The balls in a low-cost conveyor roller bearing need an outer track that turns with the shell. Heights are from the flat washer on which the balls and this part both rest.

- Eleven balls of 3.969 mm, centres 1.98 mm high, running on a 15 mm circle when pressed outward. The part is lowered over them and must gather them in.
- Inside them stands a fixed hub, 12.7 mm across, with a groove in which they run; keep coarse dirt out around it.
- Around the part is a soft steel wall, bore 30.23 mm (-0.05, +0.03), straight up to 3.3 mm high. The part must sit tight in it. The wall is later dented inward over the part's edge, which should end 1.2 mm high there.
- Stay below 7.9 mm, the bearing's outer face.
- Load: 125 N radial, possibly all on one ball; 15 N of outward thrust.
- Up to 200 rpm, lightly oiled.
- 200,000 a year, at low cost.

One drawn dome can carry both the radial load and the outward thrust. I press it from 1.2 mm DC01, which draws well and can then be case-hardened for the balls. There is no grinding; the dome is restruck to depth instead.

The track radius is 2.3 mm, a little over the ball's 1.98 mm. The dome is 4.23 mm deep inside, which puts the contact 10 degrees above the ball's centre. At nominal depth the load then bears on the curved track and not on its lower edge, and the ball leans on the washer with only 125 × tan 10° = 22 N.

Below the track the metal turns outward on a 0.8 mm bend. This flared mouth gathers the balls as the part comes down. The flat rim runs out to 30.28 mm, 0.05 mm tight in the wall, and gives the dents a ledge. The top hole is 13.7 mm, a gap of 0.5 mm round the hub. Overall height is 5.43 mm.

CAD program (CadQuery, mm):

```python
"""Race half. The front of the outer track: a dome deep enough to take the whole radial load, and a rim that bears on the housing all round."""

from math import acos, cos, radians, sin
import cadquery as cq

SEAT_D = 32.55
BALL_D = 3.969
BALL_CIRCLE = 15
TRACK_R, CONTACT_ANGLE = 2.3, 10  # the hub's groove has this radius too
TRACK_OFFSET = TRACK_R - BALL_D / 2
TRACK_CIRCLE = BALL_CIRCLE - 2 * TRACK_OFFSET * cos(radians(CONTACT_ANGLE))
DISH = BALL_D / 2 + TRACK_R - TRACK_OFFSET * sin(radians(CONTACT_ANGLE))
SHEET = 1.2
SEAT_FIT, RACE_FIT = 0.08, 0.05  # interference before plating: housing in the tube, race half in the housing
HOUSING_D = SEAT_D + SEAT_FIT  # held by the ring die that closes the wall on the race half
HOUSING_BORE = HOUSING_D - 2 * SHEET
RACE_D = HOUSING_BORE + RACE_FIT
RACE_HOLE, RACE_BEND = 13.7, 0.8
RACE_H = DISH + SHEET
rim_d = RACE_D
hole_d = RACE_HOLE

slope = acos(1 - DISH / (TRACK_R + SHEET + RACE_BEND))
track_x, track_z = TRACK_CIRCLE / 2, DISH - TRACK_R  # centre of the track's arc
root_x = track_x + (TRACK_R + SHEET + RACE_BEND) * sin(slope)


def track_end(r):
    """The point where the track's arc of radius r runs into the bend."""
    return (track_x + r * sin(slope), track_z + r * cos(slope))


race = (
    cq.Workplane("XZ")
    .moveTo(hole_d / 2, RACE_H)
    .lineTo(track_x, RACE_H)
    .tangentArcPoint(track_end(TRACK_R + SHEET), relative=False)
    .tangentArcPoint((root_x, SHEET), relative=False)
    .lineTo(rim_d / 2, SHEET)
    .lineTo(rim_d / 2, 0)
    .lineTo(root_x, 0)
    .tangentArcPoint(track_end(TRACK_R), relative=False)
    .tangentArcPoint((track_x, DISH), relative=False)
    .lineTo(hole_d / 2, DISH)
    .close()
    .revolve(360, (0, 0), (0, 1))
)

result = race
```
